Please close the lowest strip of a cabinet's front, where boots and brooms hit it. One per machine, 150 a year.

Heights are from the floor, widths from the left of two M6 threads. Both threads are at height 70, 656 mm apart, in the flat front face of a steel frame rail whose flat face backs the whole width of the strip from height 36 to 104. To the left a panel ends at −12.5 mm; to the right the next begins at 664.5. Above, a cover starts at height 106. All three lie on the same face as this piece and are 1.9 mm thick, and the front should look flush. The side panels end 20 mm above the floor. The floor is wet-mopped.

The rail backs this strip from height 36 upward, so a kick goes straight into the frame and the plate needs no bends. A flat piece of 1.9 mm DC01, laser-cut and powder coated, is flush with its neighbours.

It measures 673 × 84 mm. That leaves 2 mm to the panels on both sides and to the cover above, and its lower edge lines up with theirs at 20 mm. Only the lowest 16 mm hang free below the rail's flat face.

Two 6.6 mm holes take the M6 screws. The right one lies close to the end, with 3.2 mm of sheet beyond it. That is enough because the screws only hold the plate against the rail and carry little more than its 0.8 kg. Corners are rounded to 2 mm.

The part in CadQuery (millimetres):

```python
"""Kick plate. The left thread is at x = 459.5, and x runs to the right; z is the height from the floor. The rail's face is y = 22, and the plate lies in front of it, toward -y."""

import cadquery as cq

CLEAR = {3: 3.4, 4: 4.5, 5: 5.5, 6: 6.6, 8: 9, 10: 11, 12: 13.5, 16: 18}
SHEET = 1.9

FRONT = 22
SKIRT = 20
RAIL_Z = 70
POST_X = (450, 1125)
BAY = (449, 1122)
BAY_SCREWS_X = 9.5
KICK_TOP = 104


def bay_screws():
    return POST_X[0] + BAY_SCREWS_X, POST_X[1] - BAY_SCREWS_X


plate = (
    cq.Workplane("XZ", origin=(0, FRONT, 0))
    .moveTo((BAY[0] + BAY[1]) / 2, (SKIRT + KICK_TOP) / 2)
    .rect(BAY[1] - BAY[0], KICK_TOP - SKIRT)
    .extrude(SHEET)
    .edges("|Y")
    .fillet(2)
    .faces("<Y")
    .workplane(origin=(0, 0, 0))
    .pushPoints([(x, RAIL_Z) for x in bay_screws()])
    .hole(CLEAR[6])
)

result = plate
```
